People near a driverless carrier read its state from a line of coloured light along each side. This cover goes over the LEDs.

- Datum: the middle of the side, on the back wall of a slot 52 deep, 180 above the floor.
- LED strip on that wall: 636 long, 8 wide, 2 high, centred on the datum. Its lead leaves through the wall behind it.
- Latch heads, 26 across, stand on the wall 367 either side of the middle.
- The slot's floor is 13 below the datum. A laser scanner looks along the slot some 15 above the datum, and its view must stay free.
- The wall is painted aluminium sheet, flat, and should not be drilled for this part.
- The light should look even, and the part must stand wiping and an occasional knock.
- 600 a year.

One constant section over the full length suits extrusion: the piece is sawn to 640 mm and needs no other work. Opal polycarbonate scatters the light and does not crack when something strikes it.

The section is a shallow channel, 14 wide and 6 deep with 1.5 mm walls. Inside it measures 11 x 4.5, so the 8 mm strip has 1.5 on each side and 2.5 above the LEDs. That distance is short; whether single LEDs still show has to be tried with the chosen strip.

Its upper edge lies 7 above the datum, 8 below the scanner's view. Its ends, at 320, stay 34 short of the latch heads. The outer corners are rounded to 2.5, which makes wiping easy.

The two edges are bonded to the wall, so no holes are needed. The ends stay open by 2 mm past the strip.

The part in CadQuery (millimetres):

```python
"""Side diffuser. The origin is the datum; x runs along the side, y points up and z out from the wall."""

import cadquery as cq

STRIP_H = 14
STRIP_DEEP = 6
STRIP_SIDE = 640

wall, r = 1.5, 1
length = STRIP_SIDE

channel = (
    cq.Workplane("XY")
    .box(length, STRIP_H - 2 * wall, STRIP_DEEP - wall, centered=(True, True, False))
    .faces(">Z")
    .edges("|X")
    .fillet(r)
)

strip = (
    cq.Workplane("XY")
    .box(length, STRIP_H, STRIP_DEEP, centered=(True, True, False))
    .faces(">Z")
    .edges("|X")
    .fillet(r + wall)
    .cut(channel)
)

result = strip
```
